A pool owner must be able to take a water treatment unit out of its line with wet hands. This nut makes that joint, at both ends of the unit: 40,000 a year.

Datum is the end face of the unit's neck. The neck has a right-hand trapezoidal thread, 72 x 3 mm, 1.5 mm deep, flanks at 30 degrees included. It starts 4.5 mm behind the face and ends at 18 mm. A hose connector lies on the face with a flange 68 mm across and 5 mm thick; behind the flange its body is 51 mm across and has to pass through the nut.

At 2.5 bar the flange pushes outward with 820 N. Tightening is about 5 N m.

The unit ships with its connectors loose, the nut run home on the bare neck. Outside 32.8 mm radius the neck's face may carry a moulding mark up to 0.5 mm high, on which the nut must not ride. Expect sun and chlorinated salt water.

PVC stands chlorinated water and is cheap to mould. The mould leaves a plain bore, and a lathe then cuts the thread in one chucking. That costs a lathe cycle but saves an unscrewing core.

The nut is 83 mm across and 32 mm long. Sixteen flutes, 8 mm wide and about 1 mm deep, give wet fingers a hold. With a flange under it, about three and a half turns engage, with 0.25 mm of radial play. The thread ends in a 5 mm relief with a 45 degree chamfer, so its last turn has no feather edge. Under a flute the wall there is still 3.7 mm.

The shoulder is 6.5 mm thick, with a 52 mm hole for the connector. Its weakest section, square to the bevel, is about 4.0 mm. Even if all 820 N act at the hole's edge, 9.6 mm inside it, bending gives about 13 MPa. For the moulding mark the seat steps back 0.6 mm, on a slope from 32.2 to 32.5 mm radius. A slope that ended at 32.8 mm, where the mark may begin, would leave only 0.1 mm there when the nut sits aside by its play. The fillet in the corner is 0.7 mm. One of 1.2 mm would make the weakest section 4.2 mm, but leave 0.47 mm at the edge of the neck's 68 mm face, and 0.3 mm with the nut aside, so it could ride on a 0.5 mm mark. As built, at least 0.53 mm is left all across the mark, even with the nut aside. Eight small dimples ring the mouth.

CAD program (CadQuery, mm):

```python
"""Union nut. z = 0 at its mouth, and z points away from the unit. The neck's end face lies at z = 25.5, on the seat, when the
nut is run home on the bare neck, and at z = 20.5 with a flange between."""

import math
import cadquery as cq


def tan(angle):
    return math.tan(math.radians(angle))


NUT_D = 83
DRAFT, PIN_DRAFT = 1, 0.6
PLAY = 0.3  # between mouldings
THREAD_D, THREAD_PITCH, THREAD_DEPTH, THREAD_ANGLE = 72, 3, 1.5, 30  # trapezoidal union thread
THREAD_PLAY = 0.25
NUT_L, NUT_BEVEL = 32, (8, 6)
NUT_SHOULDER, NUT_FILLET, NUT_HOLE = 6.5, 0.7, 52  # the shoulder holds 820 N at 2.5 bar; a bigger fillet would ride on the moulding mark
NUT_SEAT = NUT_L - NUT_SHOULDER
NUT_ROOT, RELIEF_Z, RELIEF_W = 1.1, NUT_SEAT - 4, 5  # no mould core unscrews here, so the nut's thread is cut, and ends in a relief
NUT_BORE, NUT_THREAD_R = THREAD_D / 2 - THREAD_DEPTH + THREAD_PLAY, THREAD_D / 2 + THREAD_PLAY
RELIEF_R = NUT_THREAD_R + 0.15
RUN_OUT = 45  # the thread ends in a chamfer, so that its last turn has no feather edge
SEAT_R, GATE_ROOM = 32.8, 0.6  # outside this radius the nut's seat stands back from the moulding mark on the neck's face, even when the nut sits aside
GRIPS, GRIP_W, GRIP_DEPTH, GRIP_START, GRIP_R = 16, 8, 1.1, 3.5, 1.5
DIMPLES, DIMPLE_D, DIMPLE_DEPTH, DIMPLE_R = 8, 2.4, 0.6, 39  # in the face round the nut's mouth


def turned(profile):
    """A solid of revolution about z through the points (r, z)."""
    return cq.Workplane("XZ").polyline(profile).close().revolve(360, (0, 0, 0), (0, 1, 0))


def thread_turn(root, rim, width):
    """One right-hand turn of a thread's groove, so wide at its root; it starts on +x at z = 0."""
    flare = width / 2 + abs(rim - root) * tan(THREAD_ANGLE / 2)
    helix = cq.Wire.makeHelix(THREAD_PITCH, THREAD_PITCH, root)
    return (
        cq.Workplane("XZ")
        .polyline([(root, -width / 2), (rim, -flare), (rim, flare), (root, width / 2)])
        .close()
        .sweep(helix, isFrenet=True)
    )


def dimples():
    cone = cq.Solid.makeCone(DIMPLE_D / 2, DIMPLE_D / 2 - 0.2, DIMPLE_DEPTH)
    return cq.Workplane("XY").polarArray(DIMPLE_R, 180 / GRIPS, 360, DIMPLES).eachpoint(cone)


def nut_blank():
    """The union nut as it leaves the mould."""
    r, lead_in = NUT_D / 2, 4
    waist, edge = NUT_L - NUT_BEVEL[1], NUT_D / 2 - (NUT_L - NUT_BEVEL[1]) * tan(DRAFT)

    low, high = GRIP_W / 2 - NUT_L * tan(PIN_DRAFT), GRIP_W / 2
    flute = (
        cq.Sketch()
        .polygon([(-low, 0), (low, 0), (high, NUT_L), (-high, NUT_L), (-low, 0)])
        .vertices("<Y")
        .fillet(GRIP_R)
    )
    lean = math.radians(DRAFT)
    flute_plane = cq.Plane(
        origin=(r - GRIP_DEPTH, 0, GRIP_START), xDir=(0, 1, 0), normal=(math.cos(lean), 0, math.sin(lean))
    )
    grip = cq.Workplane(flute_plane).placeSketch(flute).extrude(2 * GRIP_DEPTH)
    grips = cq.Workplane("XY").polarArray(0, 0, 360, GRIPS).eachpoint(grip.val())

    corner = (NUT_BORE - 0.1, NUT_SEAT + GATE_ROOM)
    profile = [
        (NUT_THREAD_R + 0.5, 0),
        (r, 0),
        (edge, waist),
        (edge - NUT_BEVEL[0], NUT_L),
        (NUT_HOLE / 2, NUT_L),
        (NUT_HOLE / 2 + 0.2, NUT_SEAT),
        (SEAT_R - 2 * PLAY, NUT_SEAT),
        (SEAT_R - PLAY, corner[1]),
        corner,
        (corner[0] + (NUT_SEAT - lead_in) * tan(PIN_DRAFT), lead_in),
    ]
    section = (
        cq.Sketch()
        .polygon(profile + profile[:1])
        .vertices(cq.selectors.NearestToPointSelector((*corner, 0)))
        .fillet(NUT_FILLET)
    )
    return (
        cq.Workplane("XZ")
        .placeSketch(section)
        .revolve(360, (0, 0, 0), (0, 1, 0))
        .cut(dimples())
        .cut(grips)
    )


def make_union_nut():
    turn = thread_turn(NUT_THREAD_R, NUT_BORE - 0.3, NUT_ROOT)
    relief = turned([(0, 0), (RELIEF_R, 0), (RELIEF_R, -RELIEF_W), (0, -RELIEF_W - RELIEF_R * tan(RUN_OUT))])
    nut = nut_blank().cut(relief.translate((0, 0, RELIEF_Z)))
    for k in range(3, int(NUT_SEAT / THREAD_PITCH) + 2):
        nut = nut.cut(turn.translate((0, 0, NUT_SEAT - k * THREAD_PITCH)))
    return nut


result = make_union_nut()
```
